- Connects the left and right main spars of a small aircraft inside its fuselage.
- The spars are carbon tubes, 25 mm outside and 22.2 mm inside. Each starts 6 mm from the centre plane and rises outward at 2°.
- Their bores are free for at least 90 mm from the ends, and the joint is bonded for good.
- Worst load: 112 N m of upward bending at the centre, in a 2.5 g pull-up.
- A bonded hanger, 8 mm wide, holds the middle.
- Damp air reaches the joint.
- 30 a year.

A bent tube follows the 4° between the spars and fills their bores, so it needs no fitting around them.

- Outside diameter 22 mm leaves 0.1 mm a side for glue.
- With a 2 mm wall the section modulus is 577 mm³, so 112 N m gives 195 MPa. 6061-T6 yields at about 240 MPa.
- The bend has a 100 mm radius. Its arc ends 3.5 mm from the centre, inside the 12 mm gap between the spars, so only straight tube enters the bores.
- Each leg is 78 mm long and reaches 72 mm into its spar. The longer this overlap, the smaller the forces that try to split the spar's end.
- The tube is anodised, because bare aluminium corrodes against carbon in damp air.

CAD program (build123d, mm):

```python
"""Wing joiner."""

import math
from build123d import *

LEFT, RIGHT = -1, 1
SUB = Mode.SUBTRACT
DIHEDRAL = 2
JOINER, JOINER_LEG, JOINER_BEND = (22, 2), 78, 100  # diameter and wall


def pipe(path, d):
    return Solid.sweep(Face(Wire.make_circle(d / 2, Plane(path @ 0, z_dir=path % 0))), path)


def joiner_line():
    rise = math.radians(DIHEDRAL)
    leg = lambda side, far: Vector(0, side * far * math.cos(rise), far * math.sin(rise))
    tangent = JOINER_BEND * math.tan(rise)
    return Wire([Edge.make_line(leg(LEFT, JOINER_LEG), leg(LEFT, tangent)),
                 Edge.make_three_point_arc(leg(LEFT, tangent), (0, 0, JOINER_BEND / math.cos(rise) - JOINER_BEND), leg(RIGHT, tangent)),
                 Edge.make_line(leg(RIGHT, tangent), leg(RIGHT, JOINER_LEG))])


with BuildPart() as joiner:
    add(pipe(joiner_line(), JOINER[0]))
    add(pipe(joiner_line(), JOINER[0] - 2 * JOINER[1]), mode=SUB)

result = joiner.part
```
